The delivery flap of a vending vehicle opens by motor. Customers will pull at it all the same, and need an edge to take hold of that isn't the thin sheet.

- The grip goes under the flap's lower flange, which is level, 567 mm long and 32 mm deep from front to back, in painted aluminium.
- Below it a sill slopes upward: 35 mm under the flange at the front, 7 mm at the back.
- It must not stand out in front of the flap.
- A gloved hand, 100 mm wide, should find it without aiming.
- With the flap locked, someone may pull with 150 N.
- No hole may go through the flange, as rain would enter.

Yearly need: 200.

A plain bar is enough, so nothing is shaped: aluminium 6061 flat stock of 10 x 8 mm, sawn to 190 mm, tumbled to take off the sharp edges and powder coated. At 200 a year an extrusion die or a mould would not pay.

The 10 mm of height gives the fingers an edge. A bare finger is some 16 mm thick and a gloved one about 20 mm. Mounted 4 mm behind the flap's face, a bar 12 mm wide would clear the sloping sill by only about 9 mm at its back corner, and one 8 mm wide by about 11 mm, so with the flap shut no finger would get behind either. The sill's designer is therefore asked to keep the sill low under the whole flange: 35 mm below it at the front and 33 mm at the back, so that rain still runs out. Only 34 mm behind the flap's face should it rise, upright, to 5 mm below the flange's level, with its top edge folded down behind. The bar is 8 mm wide, which then leaves 24 mm below it and 22 mm behind it, enough for a gloved finger; at 12 mm wide it would leave only 18 mm behind it. The grip depends on that sill: over the sloping one it can't be taken hold of. A length of 190 mm is nearly twice the gloved hand.

As holes are ruled out, the bar is bonded, and its 8 mm width is the bond's. A pull of 150 N at the lower edge tries to peel it: 6 x 150 x 10 / (190 x 8²) = 0.74 MPa, which is little for a structural adhesive.

The part in CadQuery (millimetres):

```python
"""Flap grip, drawn standing on its end: its length runs along z, its width from front to back along x, its height along y."""

import cadquery as cq

FLAP_GRIP = (8, 10, 190)  # a finger grip under the flap's edge, narrow enough to leave a gloved finger room behind it

wide, high, length = FLAP_GRIP
grip = cq.Workplane("XY").box(wide, high, length, centered=(True, True, False))

result = grip
```
